- One of these stands on each side of each load wheel of a forklift; the two hold its axle.
- Sizes in mm: y forward from the truck's rear, z up from the floor.
- Axle: 40 pin at y 1350, z 125. Its flange is held by two M8 screws, 31 before and behind the pin's centre.
- Wheel load: 14 kN laden, shared by two cheeks.
- Welded to the deck's underside at z 440, and to the front of an upright plate at y 1020, from z 70 up.
- A front sheet hangs at y 1227, down to z 275.
- The fork carriage comes down from y 1415 forward.
- Floor clearance: 50.
- A sensor cable crosses at y 1170, z 380, in a grommet for a 50 hole.
- Indoors, on concrete; 600 a year.

The axle lies ahead of the front sheet, while the welds lie behind it. The cheek is therefore a bracket that hangs from the deck and reaches forward under the sheet.

It is laser-cut from 20 mm S355. At y 1225 it is still 210 mm deep, so half the wheel's load bends it with 7 kN x 125 mm, or 6 MPa. The pin presses on its hole with 7,000 / (40 x 20) = 9 MPa. Upright load is no concern, which leaves the thickness for side loads in turns.

The nose ends at y 1405, 10 mm short of the carriage, and the lower edge at z 55. Behind the sheet the front edge stops at y 1225. Corners of R15 and R40 keep the outline free of notches. The inner corner is the R15: it ends at z 274, just below the sheet, and the full 2 mm stay free. An R30 would start at z 284, still behind the sheet, and leave only 0.7 mm to the sheet's lower edge, which is less than welding can be trusted to hold.

The axle's hole is made after welding, in line through both cheeks of a wheel; cut beforehand, the two would not line up. The outer edges are broken by 0.3 mm for the hands that change a wheel.

The model, in CadQuery:

```python
"""Wheel cheek."""

import cadquery as cq

SKIN = 3
NOSE_Y = 1230
CLEAR = 50
EDGE_BREAK = 0.3  # cut edges that a hand meets are brushed where the piece is too large to tumble
GUARD_Y = 1170
GUARD_Z = 225
GUARD_H = 185
PLATE = 20
FLOOR_TOP, DECK_Z = CLEAR + PLATE, 440
CROSS_Y = 1010
AXLE_Y = 1350
LOAD_D = 250
AXLE_D = 40
AXLE_SCREW = 31
FENDER_LOW = 275
CABLE_HOLE = 50

GUARD_CABLE = (GUARD_Y, GUARD_Z + GUARD_H - 30)

back, front = CROSS_Y + PLATE / 2, NOSE_Y - SKIN - 2

cheek = (
    cq.Workplane("YZ")
    .polyline([
        (back, FLOOR_TOP - 15),
        (AXLE_Y + 55, FLOOR_TOP - 15),
        (AXLE_Y + 55, 175),
        (front, FENDER_LOW - 10),
        (front, DECK_Z),
        (back, DECK_Z),
    ])
    .close()
    .extrude(PLATE / 2, both=True)
    .edges("|X and >Y")
    .fillet(40)
    .edges(cq.selectors.NearestToPointSelector((0, front, FENDER_LOW - 10)))
    .fillet(15)
)

axle_hole = (
    cq.Workplane("YZ")
    .center(AXLE_Y, LOAD_D / 2)
    .circle(AXLE_D / 2)
    .extrude(PLATE, both=True)
)
cable_hole = (
    cq.Workplane("YZ")
    .center(*GUARD_CABLE)
    .circle(CABLE_HOLE / 2)
    .extrude(PLATE, both=True)
)
screw_holes = (
    cq.Workplane("YZ")
    .pushPoints([(AXLE_Y + AXLE_SCREW, LOAD_D / 2), (AXLE_Y - AXLE_SCREW, LOAD_D / 2)])
    .circle(8 / 2)
    .extrude(PLATE, both=True)
)

# the outline and the openings are chamfered on both faces; screw holes stay
cheek = (
    cheek.cut(axle_hole)
    .cut(cable_hole)
    .faces("<X or >X")
    .edges()
    .chamfer(EDGE_BREAK)
    .cut(screw_holes)
)

result = cheek
```
